We need the piece that ties a winch rope's shackle to the corner of a flying camera, and turns so the shackle always pulls in line. Take the top face of the upper bush as zero. Two flanged bushes of 14 mm bore sit in the corner lug; the lower flange's face is 16 mm below zero, and each bush is 7 mm long overall. The shackle has an 8 mm pin, a jaw 17 mm wide and round ends 17 mm across, and these must swing clear of the lug. The rope pulls up to 1.2 kN, from nearly level to 35° up, and swings 90° either side. It breaks at 12 kN, and the piece should hold until then. It must not work loose over people, and it gets rained on. 48 a year.

The worst pull is level, at the shackle pin. I put the pin hole, 8.2 mm, 11 mm above the bush, so the shackle's 8.5 mm radius clears it by 2.5 mm. The 16 mm head leaves 0.5 mm a side in the jaw.

To the middle of the upper bush the lever is 14.5 mm. On a 13.94 mm journal, 1.2 kN gives 65 MPa, and the rope's 12 kN gives about 650 MPa. That calls for 42CrMo4, ordered tempered, turned from bar and zinc plated.

The journal is 16.3 mm long against 16 mm of bushes. A washer and M10 lock nut therefore tighten on its shoulder and leave 0.3 mm of play, so the stud still turns. Past the thread the tail drops to 8 mm and has a 3 mm cross hole for a spring pin, which keeps the nut on if it loosens.

The lock nut sets the thread's length. A 2 mm washer and a nut up to 11.9 mm high take 13.9 mm. The thread's full diameter ends 15.7 mm past the shoulder, so 1.8 mm of it stands past the nut. A stud 3 mm shorter would end its full thread 1.2 mm inside the nut, whose nylon ring then wouldn't be gripped over its whole depth. A nut that loosens backs off 3 to 4 mm before it meets the spring pin.

The model, in FreeCAD:

```python
"""Rope stud."""

import FreeCAD as App
import Part
from FreeCAD import Vector

LUG_T = 14
STUD_D, STUD_EYE, STUD_L = 16, 11, 39      # this length leaves full thread past the lock nut
STUD_JOURNAL = 14
BUSH_WALL = 1
STUD_PLAY = 0.3
KEEPER_D = 3
UP = Vector(0, 0, 1)
EAST = Vector(1, 0, 0)


def profile(*points):
    """Half the section of a round piece, from (diameter, z); a third number chamfers that corner."""
    at, rim = [Vector(p[0] / 2, 0, p[1]) for p in points], []
    for k, p in enumerate(points):
        if len(p) == 3:
            for q in (at[k - 1], at[(k + 1) % len(at)]):
                rim.append(at[k] + (q - at[k]).normalize() * p[2])
        else:
            rim.append(at[k])
    return Part.Face(Part.makePolygon(rim + rim[:1]))


def drill_through(d, width, z):
    """A drill along x that runs out 1 mm past both sides of a round piece."""
    return Part.makeCylinder(d / 2, width + 2, Vector(-width / 2 - 1, 0, z), EAST)


STUD_SEAT, STUD_TAIL = LUG_T + 2 * BUSH_WALL + STUD_PLAY, STUD_L - 6
KEEPER_Z = STUD_TAIL + 2


def make_rope_stud():
    """Turns with its rope: the nut seats on the journal's shoulder, clear of the bushes, and a spring pin through the tail keeps it on.
    Drawn upside down: z = 0 is the top face of the upper bush and z runs downward, so the shackle's hole lies at z = -11."""
    foot, journal = -STUD_EYE - 11, STUD_JOURNAL - 0.06
    section = profile(
        (0, foot), (STUD_D, foot, 2), (STUD_D, 0), (journal, 0),
        (journal, STUD_SEAT, 0.3), (10, STUD_SEAT), (10, STUD_TAIL - 1),
        (8, STUD_TAIL), (8, STUD_L, 0.6), (0, STUD_L),
    )
    stud = section.revolve(Vector(0, 0, 0), UP, 360)
    pin = drill_through(8.2, STUD_D, -STUD_EYE)
    keeper = drill_through(KEEPER_D, 8, KEEPER_Z)
    return stud.cut(pin).cut(keeper)


result = make_rope_stud()
Part.show(result)
```
